Between a robot's last joint and its tool flange, this part carries the tool and lets its load be measured in six directions. Distances run back from the tool face; angles are about the axis.

- Tool flange: seats at 20 mm with a 9.98 mm pilot, six M4 screws on a 22 mm circle and a 3 mm dowel at radius 12, 30°. Its 61 mm boss reaches from the seat region to 10.5 mm, where a 72 mm skirt begins. Both must move freely; an O-ring at 14.3 mm seals the boss.
- Joint: a 64 mm spigot, stepping to 63 mm with an O-ring at 41.1 mm; its shoulder is at 49.4 mm. Eight radial countersunk M3 at 46.2 mm, from 22.5° in steps of 45°, and a 3 mm radial dowel at 0°. A rubber band 6.5 mm wide covers them, stretched over a 72 mm seat.
- Inside: a circuit board on four M3 posts, radius 28, from 45°.
- Side: an M10 × 1 socket at 30.7 mm, 0°.
- Foil gauges of 9 × 4.5 mm, which want about 0.1 % strain at 10 N m.
- 7,000 a year.

All load must pass through metal that bends predictably, so I make shell and flexure in one piece; a screwed joint between them would creep and spoil the reading. 7075-T6 has the yield strength to stay elastic. The body is turned to 75 mm diameter, and the flexure is milled.

The flexure is a 5 mm disc with four windows. They leave four spokes, 6 mm wide and 11 mm long, just enough for the gauges. If two spokes took all of 10 N m, the force in each would act at its middle, 20.5 mm from the axis, where its bending passes through zero. Each would carry 10,000 / 41 = 244 N, and its root 244 × 5.5 / 25 = 54 MPa, far below yield. But the foil ends 4.5 mm from mid-spoke, and the middles of its grids lie only about 3 mm out. They get 244 × 3 / 25 = 29 MPa, or 0.04 % strain, less than half of what the gauges want. Before the part is made, the spokes must be thinned from 5 to 3 mm, milled from the front, away from the gauges: 244 × 3 / 9 = 81 MPa, or 0.11 %. The root then bears 244 × 5.5 / 9 = 149 MPa, still far below yield. Radii of 3.2 mm ease the window corners; they widen the roots, but hardly the spoke at the middles of the grids.

The front bore is 62 mm, so the flange's boss has 0.5 mm all round. The hub's dowel hole is a radial slot, because the pilot already centres.

At the back, a 20° ramp squeezes the joint's O-ring only after it has passed the screw holes. A flat and a round seat take the socket.

CAD program (CadQuery, mm):

```python
"""Sensor body. z = 0 is the tool face, and distances back from it are negative z."""

from math import asin, cos, degrees, radians, sin
import cadquery as cq

FLANGE_LENGTH = 99.6
SMALL_MOUTH = -50
SEAM_LIP, SEAM_BORE, SEAM_BAND, SEAM_LONG = 36, 32, 7, 6.8
SEAM_SCREW_AT, SEAM_SINK, SEAM_SCREWS, SEAM_SLOT = 3.6, 5.8, 8, 5.1
SEAM_PILOT, SEAM_RAMP, SEAM_SEAL_BORE = 5.6, 1.4, 31.5  # the O-ring passes the holes and the slot unsqueezed, and runs up a 20 degree ramp into a smaller bore
SEAM_ANGLES = [360 * (k + 0.5) / SEAM_SCREWS for k in range(SEAM_SCREWS)]
FIT = 0.01
SENSOR_R = 37.5
SENSOR_END = -11
TOOL_SOCKET_Z, TOOL_SOCKET_R, TOOL_SOCKET_FLAT, TOOL_SOCKET_SEAT = -30.7, 35.7, 8.5, 12
SENSOR_BACK = -FLANGE_LENGTH - SMALL_MOUTH + SEAM_BAND
FLEXURE, SPOKE, SPOKE_FROM, SPOKE_TO, SENSOR_BORE = (-25, -20), 6, 15, 26, 31
HUB_CIRCLE = 22
HUB_PILOT = 5
TOOL_POST_R = 28
METRIC = {3: (0.5, 3.4, 5.5, 2.5), 4: (0.7, 4.5, 7, 3)}
DOWEL = 3
DOWEL_PLAY = 0.2
HUB_PIN_AT = (HUB_CIRCLE / 2 + 1, 30)


def polar(r, angle):
    return (r * cos(radians(angle)), r * sin(radians(angle)))


def sensor_body_section():
    end = SENSOR_BACK - SEAM_LONG
    step = end + SEAM_PILOT
    return [
        (SEAM_SEAL_BORE, step + SEAM_RAMP),
        (SEAM_BORE, step),
        (SEAM_BORE, end + 1),
        (SEAM_BORE + 0.4, end),
        (SEAM_LIP - 0.3, end),
        (SEAM_LIP, end + 0.3),
        (SEAM_LIP, SENSOR_BACK),
        (SENSOR_R - 0.3, SENSOR_BACK),
        (SENSOR_R, SENSOR_BACK + 0.3),
        (SENSOR_R, SENSOR_END - 1.2),
        (SENSOR_R - 1.2, SENSOR_END),
        (SENSOR_BORE + 0.8, SENSOR_END),
        (SENSOR_BORE, SENSOR_END - 0.8),
        (SENSOR_BORE, FLEXURE[1]),
        (HUB_PILOT + 0.4, FLEXURE[1]),
        (HUB_PILOT, FLEXURE[1] - 0.4),
        (HUB_PILOT, FLEXURE[0]),
        (SEAM_SEAL_BORE, FLEXURE[0]),
    ]


def flexure_plane():
    return cq.Workplane("XY", origin=(0, 0, FLEXURE[0]))


def flexure_window():
    """Four windows leave four spokes, which carry the strain gauges"""
    inner = 45 - degrees(asin(SPOKE / 2 / SPOKE_FROM))
    outer = 45 - degrees(asin(SPOKE / 2 / SPOKE_TO))
    return (
        flexure_plane()
        .moveTo(*polar(SPOKE_FROM, -inner))
        .lineTo(*polar(SPOKE_TO, -outer))
        .threePointArc((SPOKE_TO, 0), polar(SPOKE_TO, outer))
        .lineTo(*polar(SPOKE_FROM, inner))
        .threePointArc((SPOKE_FROM, 0), polar(SPOKE_FROM, -inner))
        .close()
        .extrude(FLEXURE[1] - FLEXURE[0])
        .edges("|Z")
        .fillet(3.2)
    )


def hub_slot():
    """The pilot centres the tool flange, and the dowel only clocks it"""
    r, angle = HUB_PIN_AT
    width = DOWEL + 2 * FIT
    return (
        flexure_plane()
        .moveTo(*polar(r, angle))
        .slot2D(2 * DOWEL_PLAY + width, width, angle)
        .extrude(FLEXURE[1] - FLEXURE[0])
    )


def lip_screw():
    """Countersinks the lip at 90 degrees, so that its screws seat without play."""
    hole_r, sink_r = METRIC[3][1] / 2, SEAM_SINK / 2
    return (
        cq.Workplane("XY")
        .polyline([
            (SEAM_BORE - 0.3, 0),
            (SEAM_BORE - 0.3, hole_r),
            (SEAM_LIP - sink_r + hole_r, hole_r),
            (SEAM_LIP + 0.2, sink_r + 0.2),
            (SEAM_LIP + 0.2, 0),
        ])
        .close()
        .revolve(360, (0, 0), (1, 0))
        .translate((0, 0, SENSOR_BACK - SEAM_SCREW_AT))
    )


def lip_slot():
    """Slots the lip for the spigot's dowel."""
    half = DOWEL / 2 + FIT
    end = SENSOR_BACK - SEAM_LONG
    side = [(half, end + SEAM_SLOT), (half, end + 0.4), (half + 1, end - 0.6)]
    return (
        cq.Workplane("YZ", origin=(SEAM_BORE - 1, 0, 0))
        .polyline(side + [(-y, z) for y, z in side[::-1]])
        .close()
        .extrude(SEAM_LIP - SEAM_BORE + 2)
    )


body = cq.Workplane("XZ").polyline(sensor_body_section()).close().revolve(360, (0, 0), (0, 1))

window = flexure_window()
for angle in (0, 90, 180, 270):
    body = body.cut(window.rotate((0, 0, 0), (0, 0, 1), angle))
body = body.cut(hub_slot())
for r, first, count, d in ((HUB_CIRCLE / 2, 0, 6, METRIC[4][1]), (TOOL_POST_R, 45, 4, 3)):
    holes = flexure_plane().polarArray(r, first, 360, count).circle(d / 2).extrude(FLEXURE[1] - FLEXURE[0])
    body = body.cut(holes)

port = cq.Plane(origin=(TOOL_SOCKET_R, 0, TOOL_SOCKET_Z), xDir=(0, 1, 0), normal=(1, 0, 0))
body = body.cut(cq.Workplane(port).rect(SENSOR_R, TOOL_SOCKET_FLAT).extrude(5))
body = body.cut(cq.Workplane(port).circle(TOOL_SOCKET_SEAT / 2).extrude(5))
body = body.cut(cq.Workplane(port).circle(10 / 2).extrude(-6))  # M10 x 1 for the tool socket, whose plug passes through it

screw = lip_screw()
for angle in SEAM_ANGLES:
    body = body.cut(screw.rotate((0, 0, 0), (0, 0, 1), angle))
body = body.cut(lip_slot())

result = body
```
